- Closes the cable opening at the back of a robot arm's cast base, and carries the main connector and the encoders' battery box.
- Datum: the plate's centre; x up, y across.
- Opening in the base: x from −52 to 53, y ±80 mm. M5 threads round it at x = ±63, y = ±95. The machined rim extends at least 13 mm beyond these.
- Connector, centred at (0, 44): its insert, 60 x 34 mm (x by y), passes through. M4 screws at x = ±42, y = 44 ± 16. Weight 380 g, plus the pull of its cables, up to 100 N.
- Battery box, centred at (0, −42): M4 screws at x = ±42. Its 4 mm lead goes inside. Weight 330 g.
- Both units are fitted and changed from outside.
- Coolant mist; 60 a year.

I start from the base's threads: 146 x 210 mm takes all four M5 screws with 10 mm of edge beyond them and laps the opening by at least 20 mm.

The units are screwed on from outside, where nobody can hold a nut behind the plate. Six self-clinching M4 nuts solve that. They need only plain round holes, and the plate stays thin. Tapped holes in 3 mm aluminium would give about four turns and wear out with repeated changes.

At 3.04 mm the plate is thick enough for the nuts and for a 100 N pull on the cables. The connector's cut-out is 62 x 36 mm, 1 mm clear of the insert on every side. A 12.5 mm hole under the battery box lets its lead through, hidden by the box.

All of this is one flat laser cut in 5052 aluminium, then powder coated.

Laid dry, the joints would let coolant mist creep in under the plate and under both units to the connector's contacts. So the plate goes on a 3 mm bead of neutral-cure silicone sealant on the rim, between the opening and the M5 screws. Each unit gets the same, round its opening and its M4 screws, and a dab under the screws' heads, because their nuts are open to the inside. The units' sealant is renewed whenever one is changed. Acetic-cure silicone would corrode the contacts.

The model, in CadQuery:

```python
"""Connector plate."""

import cadquery as cq

CLEARANCE = {3: 3.4, 4: 4.5, 5: 5.5, 6: 6.6, 8: 9, 10: 11, 12: 13.5, 16: 18}
CLINCH = {4: (5.4, 7.9, 2), 5: (6.4, 8.7, 2), 6: (8.7, 11, 4)}  # self-clinching nuts: hole, body, height
PLATE = 3.04

PLUG_AT, BATTERY_AT = (0, 44), (0, -42)
CONNECTOR = (70, 44)


def make_connector_plate():
    """Closes the back of the base on a bead of sealant"""
    plate = cq.Workplane("XY").rect(146, 210).extrude(PLATE).edges("|Z").fillet(6)
    window = (
        cq.Workplane("XY", origin=(*PLUG_AT, 0))
        .rect(CONNECTOR[0] - 8, CONNECTOR[1] - 8)
        .extrude(PLATE)
        .edges("|Z")
        .fillet(4)
    )
    plug_screws = cq.Workplane("XY").rarray(126, 190, 2, 2).circle(CLEARANCE[5] / 2).extrude(PLATE)
    connector_screws = (
        cq.Workplane("XY", origin=(*PLUG_AT, 0)).rarray(84, 32, 2, 2).circle(CLINCH[4][0] / 2).extrude(PLATE)
    )
    battery_screws = (
        cq.Workplane("XY", origin=(*BATTERY_AT, 0)).rarray(84, 1, 2, 1).circle(CLINCH[4][0] / 2).extrude(PLATE)
    )
    battery_hole = cq.Workplane("XY", origin=(*BATTERY_AT, 0)).circle(12.5 / 2).extrude(PLATE)
    return (
        plate.cut(plug_screws)
        .cut(window)
        .cut(battery_screws)
        .cut(connector_screws)
        .cut(battery_hole)
    )


result = make_connector_plate()
```
